This is the main frame of a 90 kg (laden) delivery robot and the floor and sides of its dry electronics box. We need 100 a year. Datum: x = 0 on the middle line, y = 0 at the middle wheels, +y to the rear, z = 0 on the ground.

- Two 26 mm shafts cross it at y ±137.5, z 192. Their mounts stand against it at x ±195, each with four M6 screws on a 45 mm circle, at 45 degrees to the vertical.
- A flat deck lies on it at z 243. A plastic belly touches it from below at z 108, and leaves ±200 mm of width there.
- Three M16 cable glands a side: y -150.5 at z 150; y 105.5 and 169.5 at z 160.
- The battery slides in from the rear. Its lock cam, at y 370 to 372, turns down to z 120 near x 143 and needs something to hook on.
- Circuit boards stand on the floor.
- The floor also takes M5 screws for the belly (x ±79, y -130, 75 and 345), M4 screws for two battery rails, countersunk from below (x ±123.5, y 227 and 307), eight M4 studs for backup battery, contactor and fuses, and four drain valves in 10 mm holes (x ±174, y -128 and 150).
- Through the flanges go M6 screws for four rubber stops, which end the rocking of the beams that carry the middle and rear wheels (x ±236, y 16.5 and 258.5), and M5 screws for the side panels (x ±241.85, y -50 and 291).
- A wall closes each end of the box, with two 5 mm rivets a side: in front y -188.7 at z 152 and y -202.9 at z 213.4, behind y 209 at z 156 and 219.

Worst load: 350 N up at x 310 and 280 N sideways at the ground, on one end of the rear shaft. Spray outside.

The pan has to be stiff, tight and cheap without a tool, so it is one laser-cut blank of 3 mm 5052-H32, a sheet that bends well and resists spray bare. Four long bends of 5 mm inside radius make floor, sides and outward flanges. The ends stay open for separate walls, which avoids welded corners.

Each shaft passes through both sides in 27 mm holes. The worst moment at a side is 350 x 0.115 + 280 x 0.192 = 94 N m, and the two sides, 390 mm apart, share it as a pair of 240 N forces.

The flanges give the deck a wide seat for sealant, with twelve rivet holes to draw it down. They run further forward than the floor, and the sides slope up to them. At the rear a 32 mm wide tongue turns up to z 132. Its front face at y 373 stands just behind the lock cam and keeps the battery in. Three millimetres also gives pressed nuts, studs and standoffs enough metal.

The model, in build123d:

```python
"""Pan."""

from math import cos, radians, sin
from build123d import *

WALL = 3
BODY_HALF = 263
STEP_Y = -114
BOND = 0.15  # bond line
SCALLOP_DEPTH = 4
PITCH = 275
PIVOT_Y, PIVOT_Z = PITCH / 2, 192
SHAFT_BAR = 26
MOUNT_PCD = 45
BOGIE_STOP = (236, 121, 201.6)  # x, distance along y from the rear shaft, and z of the face of a rubber stop
SHEET = 3
PAN_HALF, PAN_Z, PAN_R, PAN_Y, FLANGE_Y, FLANGE_HALF = 195, 108, 5, (-170, 330), (-275, 345), (238, 253)
DECK_Z = 243
FLOOR_Z = PAN_Z + SHEET
PAD_D = 32
PAD_HOLE = 18
RIM_PAD_D = 20
NOSE_PAD_HOLE = 30
PAD_Y = (-50, 291)
FRONT_GLAND, BOGIE_GLAND, GLAND_D = (13, 150), (32, 160), 16  # distance along y from a shaft, and z, where the motor leads enter the pan
SEAM_RIVETS = [(s * 222, y) for s in (-1, 1) for y in (-255, -180, -95, 60, 115, 175)]  # draw the deck onto its sealant
PAN_DRAINS = [(s * 174, y) for s in (-1, 1) for y in (-128, 150)]
BREATHER_D = 10
DAM_Y = -163
DAM_LEAN = 13
DAM_RIVET_U = 16
DAM_RIVETS = (45, 108)
BELLY_BOLTS = [(s * 79, y) for s in (-1, 1) for y in (-130, 75, 345)]
RAIL_HOLE_X = 123.5
RAIL_HOLES = (227, 307)
DOOR_HALF = 158
KEEPER_Y, KEEPER_Z = 373, 132
SOCKET_Y = 196
DRIVER_SIZE, DRIVER_AT = (64, 96), [(133.5, -15), (133.5, 55), (110, 137.5)]  # they lie across the pan
POWER_SIZE, POWER_AT = (140, 90), (0, 25)
BOARD_EDGE = 4  # from a board's edge to its holes
BACKUP_Y = -46
STRAP_STUD = 59
CONTACTOR_AT, FUSE_AT, BUSBAR_AT, FOOT_STUD = (0, 170), (0, 116), (0, 86), 30
SUB, COMMON = Mode.SUBTRACT, Mode.INTERSECT
SIDES = (-1, 1)  # right, left


def at_x(x):
    """Sketch plane with y across and z up; it extrudes toward +x."""
    return Plane.YZ.offset(x)


def at_z(z):
    return Plane.XY.offset(z)


def outline(*corners):
    """A closed shape through corners (u, v) or (u, v, radius)."""
    if sum(a[0] * b[1] - a[1] * b[0] for a, b in zip(corners, corners[1:] + corners[:1])) < 0:
        corners = corners[::-1]
    with BuildSketch() as shape:
        Polygon(*[c[:2] for c in corners], align=None)
        for c in corners:
            if len(c) > 2:
                fillet(shape.vertices().sort_by_distance((c[0], c[1], 0))[0], c[2])
    return shape.sketch


def both_sides(*corners):
    """Corners of one half, followed by their mirror images."""
    return (*corners, *[(-c[0], *c[1:]) for c in corners[::-1]])


def bent_section(corners, thickness, radius):
    """Sheet that lies to the left of a line through the corners, bent to an inside radius."""
    ways = [(Vector(b) - Vector(a)).normalized() for a, b in zip(corners, corners[1:])]
    near, far = [], []
    for corner, before, after in zip(corners, [ways[0], *ways], [*ways, ways[-1]]):
        across = Vector(-before.Y - after.Y, before.X + after.X) * (thickness / (1 + before.dot(after)))
        turn = before.cross(after).Z
        radii = [(), ()] if abs(turn) < 1e-9 else [(radius + thickness,), (radius,)][:: 1 if turn > 0 else -1]
        near.append((*corner, *radii[0]))
        far.append((corner[0] + across.X, corner[1] + across.Y, *radii[1]))
    return outline(*near, *far[::-1])


def holes(plane, *sets, depth=SHEET):
    """Cutters for sets of holes (diameter, places) through a sheet that lies behind the plane."""
    with BuildPart() as cutters:
        with BuildSketch(plane):
            for d, places in sets:
                with Locations(*places):
                    Circle(d / 2)
        extrude(amount=-depth)
    return cutters.part


def board_holes(size, at=(0, 0)):
    return [(at[0] + i * (size[0] / 2 - BOARD_EDGE), at[1] + j * (size[1] / 2 - BOARD_EDGE)) for i in SIDES for j in SIDES]


def pair(at, half):
    return [(at[0] - half, at[1]), (at[0] + half, at[1])]


def circle_of(centre, diameter, count, start):
    return [(centre[0] + diameter / 2 * cos(radians(start + 360 * k / count)), centre[1] + diameter / 2 * sin(radians(start + 360 * k / count))) for k in range(count)]


DRIVERS = [(side * x, y) for side in SIDES for x, y in DRIVER_AT]
FLOOR_STANDOFFS = [p for at in DRIVERS for p in board_holes(DRIVER_SIZE[::-1], at)] + board_holes(POWER_SIZE, POWER_AT)
FLOOR_STUDS = pair((0, BACKUP_Y), STRAP_STUD) + [p for at in (CONTACTOR_AT, FUSE_AT) for p in pair(at, FOOT_STUD)] + pair(BUSBAR_AT, 2 * FOOT_STUD)
RAIL_BOLTS = [(side * RAIL_HOLE_X, y) for side in SIDES for y in RAIL_HOLES]
GLANDS = [(pivot + way * u, z) for pivot, way, (u, z) in ((-PIVOT_Y, -1, FRONT_GLAND), (PIVOT_Y, -1, BOGIE_GLAND), (PIVOT_Y, 1, BOGIE_GLAND))]
STOPS = [(side * BOGIE_STOP[0], PIVOT_Y + way * BOGIE_STOP[1], BOGIE_STOP[2]) for side in SIDES for way in SIDES]
PAD_INSET, SKIRT_INSET, NOSE_INSET, RIM_INSET = (WALL + BOND + reach for reach in (PAD_HOLE, PAD_D - PAD_HOLE, NOSE_PAD_HOLE, RIM_PAD_D / 2))
LOW_PADS = [(side * (BODY_HALF - SCALLOP_DEPTH - SKIRT_INSET), y) for side in SIDES for y in PAD_Y]
DAMS = [Pos(0, DAM_Y, FLOOR_Z + 0.8) * Rot(DAM_LEAN, 0, 0) * Rot(0, 0, 180), Pos(0, SOCKET_Y - SHEET, FLOOR_Z)]
DAM_RIVET_AT = [tuple((place * Pos(0, DAM_RIVET_U, z)).position)[1:] for place in DAMS for z in DAM_RIVETS]

(front, rear), (lip_front, lip_rear), (narrow, wide) = PAN_Y, FLANGE_Y, FLANGE_HALF
low, high, half = PAN_Z + PAN_R + SHEET + 12, DECK_Z - PAN_R - SHEET - 12, DOOR_HALF + 2
with BuildPart() as pan:
    extrude(Plane.XZ * bent_section([(-wide, DECK_Z - SHEET), (-PAN_HALF, DECK_Z - SHEET), (-PAN_HALF, PAN_Z), (PAN_HALF, PAN_Z), (PAN_HALF, DECK_Z - SHEET), (wide, DECK_Z - SHEET)], SHEET, PAN_R), 400, both=True)
    extrude(Plane.YZ * outline((front, 90), (rear, 90), (rear, high - 20), (lip_rear, high), (lip_rear, 260), (lip_front, 260), (lip_front, high), (front, low)), 300, both=True, mode=COMMON)
    extrude(at_z(90) * outline(*both_sides((narrow, lip_front, 5), (narrow, STEP_Y + 10), (wide, STEP_Y + 30), (wide, lip_rear, 5))), 200, mode=COMMON)
    extrude(at_z(PAN_Z) * outline(*both_sides((half, rear), (half, KEEPER_Y - 12))), SHEET)
    extrude(at_x(half - 32) * bent_section([(rear, PAN_Z), (KEEPER_Y + SHEET, PAN_Z), (KEEPER_Y + SHEET, KEEPER_Z)], SHEET, PAN_R), 32, dir=(1, 0, 0))  # keeper of the battery lock
    add(holes(at_z(FLOOR_Z), (4.2, FLOOR_STANDOFFS), (4, FLOOR_STUDS), (6.4, BELLY_BOLTS), (BREATHER_D, PAN_DRAINS)), mode=SUB)
    with Locations(*[Plane((x, y, PAN_Z), z_dir=(0, 0, -1)) for x, y in RAIL_BOLTS]):
        CounterSinkHole(2.25, 4.5, SHEET, 90)
    add(holes(at_z(DECK_Z), (6.6, [p[:2] for p in STOPS]), (5.5, LOW_PADS), (5.1, SEAM_RIVETS)), mode=SUB)
    pivots = [(y, PIVOT_Z) for y in (-PIVOT_Y, PIVOT_Y)]
    add(holes(at_x(PAN_HALF), (SHAFT_BAR + 1, pivots), (8.7, [p for at in pivots for p in circle_of(at, MOUNT_PCD, 4, 45)]), (GLAND_D + 0.3, GLANDS), (5.1, DAM_RIVET_AT), depth=2 * PAN_HALF), mode=SUB)

result = pan.part
```
